For the height brake of a towing rig, design the fixed blade that a travelling caliper grips from both sides. One is needed a year.

The blade stands out from a vertical steel track, 5 mm thick. The track has four 5 mm holes in a line at 120 mm pitch. The caliper is made for an 8 mm blade. Measured out from the track's face, its linings cover 27 to 49 mm, and the floor of its throat is at 54 mm. Taking the lowest edge the linings ever reach as zero, their highest edge comes to 375 mm. The lowest track hole is at 6 mm.

The caliper holds up to 900 N along the blade. Spray reaches the blade, and its faces must stay free of paint and rust.

Bare, wet friction faces rule out painted steel, so the blade is stainless 304. Bright flat bar comes at 8 mm with good faces, and sawing it to length is all the shaping it needs.

At 50 mm wide it covers the linings to their outer edge with 1 mm over, and leaves 4 mm to the throat's floor. At 410 mm long it runs about 19 mm past the linings at the bottom and 16 mm at the top, so they never hang over an end.

The sides must stay clear for the caliper, so the fixings go into the rear edge: four M4 threads, 9 mm deep, which leave 2 mm of steel on either side. With 5 mm holes in the track, the screws can stay loose until the closed caliper has lined the blade up. Then they are tightened, and the linings meet both faces evenly.

The model, in FreeCAD:

```python
"""Brake blade, upright. z = 0 is its lower end, 19 mm below the lowest edge the linings reach; its edge at +y lies on the track."""

import FreeCAD as App
import Part
from FreeCAD import Vector

Y = Vector(0, 1, 0)
G18 = 9.73  # pipe thread G1/8
PITCH = {3: 0.5, 4: 0.7, 5: 0.8, 6: 1, 8: 1.25, G18: 0.907, 10: 1.5, 12: 1.75, 22: 1.5}
BLADE_T = 8
BLADE_W = 50
BLADE_L = 410
BLADE_SCREWS = (25, 145, 265, 385)


def drill(shape, points, way, d, depth, blind=False):
    """Holes from the face that looks along way: through one wall of that depth, or blind with the drill's point."""
    shape = shape.cut([Part.makeCylinder(d / 2, depth, p, -way) for p in points])
    if blind:
        shape = shape.cut([Part.makeCone(d / 2, 0, 0.3 * d, p - way * depth, -way) for p in points])
    return shape


def tap(shape, points, way, m, depth):
    """Blind threads, with their core holes running on."""
    shape = drill(shape, points, way, m, depth)
    return drill(shape, points, way, round(m - PITCH[m], 1), depth + 3 * PITCH[m], blind=True)


blade = Part.makeBox(BLADE_T, BLADE_W, BLADE_L, Vector(-BLADE_T / 2, -BLADE_W / 2, 0))
blade = tap(blade, [Vector(0, BLADE_W / 2, z) for z in BLADE_SCREWS], Y, 4, 9)

result = blade.removeSplitter()
Part.show(result)
```
